- One ring at each end of a motor's rotor joins sixteen copper bars into a cage: 10,000 a year.
- Datum: shaft axis and the end face of the rotor core, on which the ring lies.
- Bars: Ø3 on a Ø28 circle, brazed into the ring; all carry current from a two-pole field.
- The rotor is slid through a stator bore of Ø33.
- The shaft inside the ring is up to Ø22, and stays so for 16 from the core.
- Speed up to 24,000 rpm.
- The rotor is balanced by drilling material from the rings.

With sixteen bars under two poles, the ring carries 1 / (2 sin 11.25°) = 2.6 times a bar's current. To match the bars' current density it needs 2.6 × 7.1 = 18 mm² of copper.

The ring is Ø23 inside, Ø32.2 outside and 8 mm long, or 37 mm² with the bars brazed in. The outer 3 mm of length are stock for balancing, and 23 mm² remain if all of it goes.

It clears the shaft by 0.5 mm and the stator bore by 0.4 mm a side. The Ø3.1 holes leave a thin gap for the braze. At full speed the rim sees about 15 MPa, which soft copper stands after brazing.

The ring is turned from copper and drilled. It is symmetrical, so one piece serves both ends.

The part in build123d (millimetres):

```python
"""End ring."""

from build123d import *

BARS = 16
BAR_HOLE = 3.1
BAR_PCD = 28
RING_D, RING_L = (23, 32.2), 8  # the outer 3 mm are stock for balancing
UP = (Align.CENTER, Align.CENTER, Align.MIN)


def ring(inside, outside, length):
    with BuildPart() as part:
        Cylinder(outside / 2, length, align=UP)
        Hole(inside / 2)
    return part.part


def pierced_ring(inside, outside, length):
    with BuildPart() as part:
        add(ring(inside, outside, length))
        with PolarLocations(BAR_PCD / 2, BARS):
            Hole(BAR_HOLE / 2)
    return part.part


result = pierced_ring(*RING_D, RING_L)
```
